- Keeps the heat of a lid heater going down into its platen, and not up into the lid of a small laboratory instrument.
- The platen is 73 x 84 mm with 4 mm corners. Datum: its centre, with -y towards the hinge.
- A 0.4 mm foil heater of 48 W, 60 x 76 mm, covers most of it and reaches 110 °C. The platen must be at 100 °C within 5 min.
- The heater's sensor and cut-out form a lump 26 mm wide, from y = -26 to -19, standing 2.6 mm above the foil. A flat cable 25.4 mm wide leaves it towards -y.
- Four moving springs, 11.5 mm outside, stand on the platen at (±19, ±26). A nut, 11.6 mm across, can come down onto the platen's centre.
- A steel plate above comes as close as 7 mm to the platen.
- Make 1,500 a year.

Aramid felt stands the heater's 110 °C, and a flat pad with openings needs only a steel-rule die. The felt is self-adhesive, so it stays down on the heater when the lid swings over.

- **Thickness:** 2 mm. At about 0.04 W/mK it adds 0.002/0.04 = 0.05 m²K/W to roughly 0.1 for still air, so the covered area loses about a third less heat. With the heater it stands 2.4 mm high, 4.6 mm clear of the plate at its lowest.
- **Outline:** the platen's full 73 x 84 mm, as the rim beyond the heater is hot too.
- **Round holes:** 13 mm, at the springs and the centre. That leaves 0.75 mm round each spring, so no coil drags on the felt, and lets the nut reach the platen.
- **Rear notch:** 29 mm wide up to y = -18, which clears the lump by 1.5 mm at each side and 1 mm in front. Behind y = -26 it widens to 40 mm and runs into the rear spring holes. The cable leaves through it, flat on the heater.

The model, in FreeCAD:

```python
"""Insulator."""

import FreeCAD as App
import Part
from FreeCAD import Vector

PLATEN = (73, 84)
PLATEN_R = 4
SPRINGS = [(x, y) for y in (-26, 26) for x in (-19, 19)]


def slab(half_x, ys, z0, z1):
    return Part.makeBox(2 * half_x, ys[1] - ys[0], z1 - z0, Vector(-half_x, ys[0], z0))


def posts(places, d, z0, z1):
    post = Part.makeCylinder(d / 2, z1 - z0)
    # the seam faces -y, where the slabs open the lower holes
    post.rotate(Vector(0, 0, 0), Vector(0, 0, 1), -90)
    return [post.translated(Vector(x, y, z0)) for x, y in places]


def card(w, h, r, t):
    """A flat rounded piece."""
    piece = Part.makeBox(w, h, t, Vector(-w / 2, -h / 2, 0))
    corners = [e for e in piece.Edges if e.BoundBox.ZLength > t / 2]
    return piece.makeFillet(r, corners)


pad = card(*PLATEN, PLATEN_R, 2)
for post in posts([*SPRINGS, (0, 0)], 13, 0, 2):
    pad = pad.cut(post)
pad = pad.cut(slab(14.5, (-50, -18), 0, 2))
pad = pad.cut(slab(20, (-50, SPRINGS[0][1]), 0, 2))

result = pad
Part.show(result)
```
